- This plate closes the joint where four quadcopter arms meet under the body. It lies against the arms' undersides and ties their roots together.
- From the centre of the craft, each arm has M3 screws at (±24, ±34) and (±7.9, ±23.9) mm, with heads 5.7 mm across and 1.65 mm high below the plate.
- The arms' undersides are hollowed between those two screws.
- Four more M3 screws with the same heads hold the circuit boards at (±15.25, ±15.25). Their heads lie above the plate and must come out with it in place.
- At full thrust each arm's inner end presses down with 138 N.
- The ground is 6 mm below the arms when the craft stands on its feet.
- Every gram counts. 2,000 a year, used outdoors.

Pressed down by 138 N at each inner screw, the plate has to bridge the hollows in the arms without bending much, and it has little height to do so. I use 2 mm aluminium 7075-T6, routed from sheet and anodised. With the screw heads it takes 3.65 mm of the 6 mm, so 2.35 mm stays free above flat ground.

The outline is an X that follows the arms out past their outer screws and leaves at least 3 mm of metal round each hole. Arm screws pass 3.3 mm holes. Over the board screws the holes are 7 mm, so a whole 5.7 mm head comes through, not just the key.

A cross-shaped window between those holes removes about 4 g and leaves webs of more than 3 mm. Its outer corners have a 3.2 mm radius, so a 6 mm cutter makes them.

The model, in CadQuery:

```python
"""Clamp plate."""

import cadquery as cq

MOTOR_X, MOTOR_Y = 125, 97
SIDES = (-1, 1)
CLAMP_T = 2
M3_CLEAR = 3.3
CLAMP_SIDE = [(11, -32, 6), (23, -41, 5), (31.5, -35, 5), (22, -17, 12)]
CLAMP_WINDOW = [(8, -16, 3.2), (8, -9, 2), (14, -9, 3.2)]  # a quarter of a cross between the key holes
POST_X = 24
ARM_POST_Y = 34
ARM_RUN = cq.Vector(MOTOR_X - POST_X, MOTOR_Y - ARM_POST_Y)  # an arm's axis runs from its standoff to its motor
ROOT_PITCH = 19  # between an arm's two screws
ROOT_BOLT = (cq.Vector(POST_X, ARM_POST_Y) - ARM_RUN.normalized() * ROOT_PITCH).toTuple()[:2]
KEY_HOLE = 7
STACK_PITCH = 30.5  # the 30.5 x 30.5 board pattern
ARM_POSTS = [(s * POST_X, e * ARM_POST_Y) for e in SIDES for s in SIDES]
ROOT_BOLTS = [(s * ROOT_BOLT[0], e * ROOT_BOLT[1]) for e in SIDES for s in SIDES]
STACK = [(s * STACK_PITCH / 2, e * STACK_PITCH / 2) for e in SIDES for s in SIDES]


def outline(corners):
    """A plate from corners (x, y, radius)."""
    body = cq.Workplane("XY").polyline([c[:2] for c in corners]).close().extrude(CLAMP_T)
    for x, y, radius in corners:
        body = body.edges(cq.selectors.NearestToPointSelector((x, y, CLAMP_T / 2))).fillet(radius)
    return body


def both_sides(half):
    return [*half, *[(-x, y, r) for x, y, r in reversed(half)]]


def whole(quarter):
    return outline(both_sides(quarter + [(x, -y, r) for x, y, r in reversed(quarter)]))


plate = (
    whole(CLAMP_SIDE)
    .cut(whole(CLAMP_WINDOW))
    .pushPoints(ARM_POSTS + ROOT_BOLTS)
    .circle(M3_CLEAR / 2)
    .cutThruAll()
    .pushPoints(STACK)
    .circle(KEY_HOLE / 2)  # a key reaches the stack screws
    .cutThruAll()
)

result = plate
```
